Holds two sliding air valves in a handheld pump. Datum: the upper bore's mouth; x inward, y up, z left. Upper and lower bore go by y; top, roof, above and under go by z. The lower bore starts at x 5.16, y -18.
- Stems: 5.6 mm, flat on top 1.2 above the axis, end at 15.2 in their bore, 6 mm travel to a stop. Each carries an O-ring, 6.1 outside, at -1.2.
- O-rings must leave a vent open until 1.7 mm of travel (upper) and 4.5 (lower). Past the upper one a 0.12 mm² leak must remain to 3.5 mm, then close.
- Springs: 7.6 mm outside, seated at the mouths, up to 6.6 N.
- Gasket on top at z 5.4, 18.4 x 26.2 mm round (9.4, -10.2), its +y end leaned 16° toward the mouths. Its 3 mm spouts enter at 12.2 (upper) and 11.6 (lower) along the bores; at 6.5 the pump draws air from the upper bore and feeds it to the lower.
- Three 2.2 mm tapping screws clamp a manifold over the gasket, at (2.9, 6.1), (10.3, -9.6), (20.7, -24.0).
- Housing: 3.3 mm sockets 11 along each bore, from z -4.15 down; stops at 22.5.
- 20,000 a year.

The gasket needs a flat, stiff face and the stems need true bores, so I mould the block in PBT-GF30. A slide forms each bore.

Two barrels with 1.2 mm walls round 5.8 mm bores hang under a 1.5 mm deck. Solid to the deck's face, they would be 2.5 mm thick over the bores, and 4.0 mm from 8.3 inward. Beside 1.2 mm walls that can sink and pull the bores out of true, so each barrel has a pocket in its top from 15.5 to 21.2 along the bore, 5.8 mm wide and 2.5 mm deep, which leaves 1.5 mm over the roof. The pocket runs up to 1.4 mm under the gasket's edge, but stays 0.8 mm clear of the manifold's lands, which squeeze the gasket round the air ways. From the mouth to 15.5 the gasket and the upper screw's boss need the face, so there the 2.5 and 4.0 mm must stay, cored only by the holes for air and spouts. That can still sink: the first mouldings must be measured there for a flat face and true bores. Each floor lies at 21.2, where the stem stops, and the barrel's end 0.1 mm from the housing's rib passes the finger's push on.

The stems are alike, so the timing is in the bores. Each mouth is 6.3 mm wide as a vent and narrows to full bore at 0.8 mm in the upper and 3.6 in the lower. A V notch 0.4 mm deep is the leak; it fades out from 2.6 to 4.2 mm. The lower bore has it too, though little is left where its vent shuts.

From 8.3 inward the roof is flat, 0.2 mm above the stem's flat. It stops the stem turning and supports the rubber spouts sideways almost to their lips.

Cups 8 mm across and 2.5 deep centre the springs. Screw bosses run into the barrels, a rib ties the middle one to both, and two 3 mm pins locate the block.

CAD program (CadQuery, mm):

```python
"""Valve block."""

import math
import cadquery as cq

DRAFT = 0.6  # degrees, on ribs, bosses and small mouldings
RAKE = 16  # of the grip
TAN = math.tan(math.radians(RAKE))
RIB = 1.2
PILOT = 1.8
PIN_D = 3
TRIGGER_PITCH = 18
STROKE = 6
VALVES = [(0, 0), (TRIGGER_PITCH * TAN, -TRIGGER_PITCH)]  # fill, dispense
BORE_D = 5.8
FLAT = 1.2
STEM_END = 15.2
KEY_X = 8.3
VENT_DEPTH, PORT_X, SUPPLY_X = (0, 2.8), (12.2, 11.6), 6.5
BLEED, BLEED_TAPER = (0.6, 0.4), (2.6, 4.2)  # a V of 0.12 mm2 past the O-ring holds the pump to 4 to 13 kPa while metering
BARREL_R, DECK, DECK_T = 4.1, 5.4, 1.5
POCKET_X, POCKET_DEPTH = 15.5, 2.5  # in the top of each barrel, from here to the bore's floor
CUP_D, CUP_L = 8, 2.5  # seat of the spring
BLOCK_END, BLOCK_PIN_X = STEM_END + STROKE + 1.2, 11
SEAL_D = 3
AIR_D = 1.6
PORT_SIDE = 3.5
MANIFOLD_FOOT = -5
MANIFOLD_HEAD = 21.2
EAR_D = 4.4
MANIFOLD_SCREWS, BOSS_FOOT = [(-1.8, 25.6), (1, 8.5), (7, -8.2)], -0.6  # screws in the manifold's axes


def wedge(x0, x1, y0, y1, start, end, draft=DRAFT):
    """A block along z that narrows from start to end; a negative draft widens it."""
    return (
        cq.Workplane("XY", origin=((x0 + x1) / 2, (y0 + y1) / 2, start))
        .rect(abs(x1 - x0), abs(y1 - y0))
        .extrude(end - start, taper=draft)
    )


ON_BLOCK = cq.Location((VALVES[1][0] + SUPPLY_X, VALVES[1][1], 0), (0, 0, RAKE))
PORTS = [(x + along, y) for (x, y), along in zip(VALVES, PORT_X)]
SUPPLIES = [(x + SUPPLY_X, y) for x, y in VALVES]
SCREWS = [(ON_BLOCK * cq.Location((x, y, 0))).toTuple()[0][:2] for x, y in MANIFOLD_SCREWS]


def manifold_outline():
    front, rear = -2 * PORT_SIDE - 2.2, 9.2
    return (
        cq.Workplane(cq.Plane(ON_BLOCK))
        .workplane(offset=DECK)
        .polyline([(front, MANIFOLD_FOOT), (rear, MANIFOLD_FOOT), (rear, MANIFOLD_HEAD), (-2.2, MANIFOLD_HEAD), (front, -0.6)])
        .close()
    )


def valve_bores():
    bores = []
    for (at_x, at_y), vent in zip(VALVES, VENT_DEPTH):
        r, floor = BORE_D / 2, STEM_END + STROKE
        bore = (
            cq.Workplane("XY")
            .polyline([(-CUP_L - 1, 0), (-CUP_L - 1, CUP_D / 2), (0, CUP_D / 2), (0, 3.15), (vent + 0.1, 3.15),
                       (vent + 0.8, r), (floor, r), (floor, 0)])
            .close()
            .revolve(360, (0, 0, 0), (1, 0, 0))
        )
        # A flat roof keeps the stem from turning, and holds the port seal sideways down to its lip
        bore = bore.cut(wedge(KEY_X, floor + 1, -r - 1, r + 1, FLAT + 0.2, r + 1, 0))
        # The bleed runs out near the end of the stroke
        sections = [
            cq.Workplane("YZ", origin=(x, 0, 0))
            .polyline([(-BLEED[0], apex - 2 * BLEED[1]), (BLEED[0], apex - 2 * BLEED[1]), (0, apex)])
            .close()
            .val()
            for x, apex in zip((-0.5, *BLEED_TAPER), (r + BLEED[1], r + BLEED[1], r - 0.02))
        ]
        bore = bore.union(cq.Workplane(obj=cq.Solid.makeLoft(sections, True)))
        bores.append(bore.translate((at_x, at_y, 0)))
    return bores


block = cq.Workplane("XY", origin=(BLOCK_PIN_X, 0, 1 - BARREL_R)).circle(PIN_D / 2).extrude(-4)
for start, end, r in ((0, BLOCK_END, BARREL_R), (-CUP_L, 1.2, CUP_D / 2 + 1.2)):
    body = wedge(start, end, -r, r, DECK, -r)
    block = block.union(body.faces("<Z").edges("<Y or >Y").fillet(r - 0.5))
block = block.union(block.translate((*VALVES[1], 0)))
block = block.union(manifold_outline().extrude(-DECK_T))

# Bosses for the manifold's screws run into the barrels; a rib ties the middle one to both
upper, middle, lower = SCREWS
boss = EAR_D + 0.2
boss_height = DECK - BOSS_FOOT
inset = boss_height * math.tan(math.radians(DRAFT))
for x, y0, y1, width in (
    (upper[0], upper[1], 0, boss),
    (middle[0], 0, -TRIGGER_PITCH, RIB),
    (lower[0], -TRIGGER_PITCH, lower[1], boss),
):
    length = abs(y1 - y0) + width
    block = block.union(
        cq.Workplane("XY", origin=(x, (y0 + y1) / 2, DECK))
        .slot2D(length, width, 90)
        .workplane(offset=-boss_height)
        .slot2D(length - 2 * inset, width - 2 * inset, 90)
        .loft(ruled=True)
    )
block = block.union(
    cq.Workplane("XY", origin=(*middle, DECK))
    .circle(boss / 2)
    .workplane(offset=-boss_height)
    .circle(boss / 2 - inset)
    .loft(ruled=True)
)

for bore in valve_bores():
    block = block.cut(bore)
# A pocket beyond the manifold's lands thins the top of each barrel at its inner end; the rest can still sink
for x, y in VALVES:
    block = block.cut(wedge(x + POCKET_X, x + STEM_END + STROKE, y - BORE_D / 2, y + BORE_D / 2, DECK, DECK - POCKET_DEPTH))
for places, d, depth in (
    (PORTS, SEAL_D + 0.3, DECK - FLAT),
    (SUPPLIES, AIR_D, DECK - FLAT),
    (SCREWS, PILOT + 0.1, boss_height),
):
    block = block.cut(cq.Workplane("XY", origin=(0, 0, DECK)).pushPoints(places).circle(d / 2).extrude(-depth))

result = block
```
